Along the lower left edge of a delivery robot's parcel locker runs a rail, 1,226 mm long between the front and rear walls, which stands on the floor plate and carries the door posts. The posts are 25.4 mm deep across the rail. It also holds the lower ends of three hinge rods, 6.35 mm in diameter. From the front end these stand at 226.2, 782.0 and 1,199.0 mm, all 10.5 mm in from the locker's outer face. The rods are dropped in from the roof and must come to rest in the rail. Someone who forces an open door against its stay puts about 750 N sideways on a rod's lower end. It is used outdoors, and 20 are needed a year.

A box tube does two jobs here: its top wall guides the rods, and its bottom wall is the stop they stand on. So the three holes go through the top wall only. They are 6.6 mm, which lets a long rod drop in by hand.

The tube is 25.4 mm square, to match the posts, with 1.6 mm walls. A rod pushed with 750 N bears on 6.35 x 1.6 = 10.2 mm², or 74 MPa. Each hole is 14.5 mm from a post, whose weld softens the 6063-T6 there to a yield of about 65 MPa. In bearing a wall stands some 1.5 times its yield, here 98 MPa, so it holds. The holes lie 2.2 mm outward of the tube's middle, where the doors need their hinges. The tube is sawn to length, drilled, welded to floor and posts, and powder coated with the locker. The three rod holes are plugged for the coating: 0.08 mm of powder all round would leave a rod only 0.09 mm of its 0.25 mm play.

Rain seeps in past the rods, and the front and rear walls shut the tube. Without a drain it could hold 0.6 litres, which can freeze there. The floor plate covers the bottom wall, so three 5 mm drains go through the outer wall, centred 4.5 mm above the underside: one 30 mm from each end and one in the middle. They begin 0.4 mm above the tube's inner floor, and the little water that stays has room to freeze. The welds to the floor plate are kept clear of them, and the coating leaves them open.

The model, in build123d:

```python
"""Left bottom rail, drawn about its middle: z runs rearward, so that the front end lies at z = -613.1; y points up, and x to the robot's right."""

from build123d import *

SKIN = [(90, 469, 470, 702, 172, 62), (150, 483, 487, 743, 188, 114), (205, 491, 496, 779, 194, 152), (265, 495, 501, 804, 197, 180),
        (335, 496, 503, 824, 197, 192), (395, 492, 503, 822, 197, 192), (437, 487, 502, 809, 194, 194), (467, 481, 499, 778, 188, 202),
        (496, 469, 496, 732, 180, 212), (521, 443, 492, 690, 174, 216), (543, 407, 481, 651, 162, 202), (559, 376, 448, 621, 136, 174),
        (569, 345, 362, 594, 70, 130)]
TRIM = 2.6
DECK_GAP = 0.4
FRAME_TOP = SKIN[-1][0] + DECK_GAP
DECK_Z = FRAME_TOP + TRIM
TUBE = 38.1
TUBE_WALL = 2
TUBE_R = 3
LOCKER_L = 1230
LOCKER_Y = 8
ROOF_Z = 1066
WALL_T = 1.9
FLOOR_T = 4.76
BAR, BAR_WALL, END_POST, MID_POST, MID_RAIL = 25.4, 1.6, 12.7, 31.75, 38.1
SMALL_BAY, MIDDLE_BAY = 228, 524
LOCKER_HALF = LOCKER_L / 2 - WALL_T
FRONT_Y, REAR_Y = LOCKER_Y - LOCKER_HALF, LOCKER_Y + LOCKER_HALF
LOCKER_FLOOR, CEILING = DECK_Z + FLOOR_T, ROOF_Z - WALL_T
BAY_Z = (LOCKER_FLOOR + BAR, CEILING - BAR)
BAY_H, BAY_MID = BAY_Z[1] - BAY_Z[0], sum(BAY_Z) / 2
SMALL_H = (BAY_H - MID_RAIL) / 2
MID_POST_Y = (FRONT_Y + END_POST + SMALL_BAY + MID_POST / 2, FRONT_Y + END_POST + SMALL_BAY + MIDDLE_BAY + 1.5 * MID_POST)
REAR_BAY = REAR_Y - END_POST - MID_POST_Y[1] - MID_POST / 2
SMALL_Y = FRONT_Y + END_POST + SMALL_BAY / 2
BAYS = {"upper": ("Small", SMALL_Y, BAY_Z[1] - SMALL_H / 2, SMALL_BAY, SMALL_H),  # door, middle in y and z, width, height
        "lower": ("Small", SMALL_Y, BAY_Z[0] + SMALL_H / 2, SMALL_BAY, SMALL_H),
        "middle": ("Middle", sum(MID_POST_Y) / 2, BAY_MID, MIDDLE_BAY, BAY_H),
        "rear": ("Rear", REAR_Y - END_POST - REAR_BAY / 2, BAY_MID, REAR_BAY, BAY_H)}
HINGE_IN = 14.5
HINGE_DEPTH = 10.5
HINGE_D = 6.35
ROD_HOLE = HINGE_D + 0.25
LAMP_D = 8
DRAIN_D, DRAIN_RISE, DRAIN_IN = 5, 4.5, 30  # drains: their middle above the underside, and the outer ones' distance from the ends
X = Vector(1, 0, 0)
Y = Vector(0, 1, 0)
CUT = Mode.SUBTRACT


def rod(d, start, way, length, mode=Mode.ADD):
    add(Solid.make_cylinder(d / 2, length, Plane(start, z_dir=way)), mode=mode)


def hole(d, start, way, length):
    rod(d, start, way, length, CUT)


def tube(length, holes=(), size=(TUBE, TUBE), wall=TUBE_WALL, r=TUBE_R):
    """A box tube about its middle along z. A hole: its diameter, where it enters, its way in, and whether it passes both walls."""
    with BuildPart() as part:
        with BuildSketch():
            for inset, mode in ((0, Mode.ADD), (wall, CUT)):
                if r:
                    RectangleRounded(size[0] - 2 * inset, size[1] - 2 * inset, r - inset, mode=mode)
                else:
                    Rectangle(size[0] - 2 * inset, size[1] - 2 * inset, mode=mode)
        extrude(amount=length / 2, both=True)
        for d, at, way, through in holes:
            across = abs(way.X) * size[0] + abs(way.Y) * size[1]
            hole(d, Vector(at) - way * across / 2, way, across if through else wall + 1)
    return part.part


def bar(length, holes=(), size=(BAR, BAR)):
    return tube(length, holes, size, BAR_WALL, 0)


def hinge_y(side, bay):
    """Every door has its pull on the left and its hinge on the right, seen from outside."""
    _, y, _, width, _ = BAYS[bay]
    return y + side * (width / 2 - HINGE_IN)


def rail_holes(side, bays, middle, top):
    """Holes for hinge rods and door lamps in a rail that runs along y; its own x points to the robot's right."""
    holes = [(ROD_HOLE, (side * (HINGE_DEPTH - BAR / 2), 0, hinge_y(side, bay) - middle), -Y, top) for bay in bays]
    return holes + [(LAMP_D, (0, 0, BAYS[bay][1] - middle), X * side, True) for bay in bays if top]


side = 1
top = False
drains = [(DRAIN_D, (0, DRAIN_RISE - BAR / 2, z), X * side, False) for z in (DRAIN_IN - LOCKER_HALF, 0, LOCKER_HALF - DRAIN_IN)]  # through the outer wall only

result = bar(2 * LOCKER_HALF, rail_holes(side, ("upper", "middle", "rear"), LOCKER_Y, top) + [(9, (0, 0, y - LOCKER_Y), -Y, False) for y in MID_POST_Y if top] + drains)
```
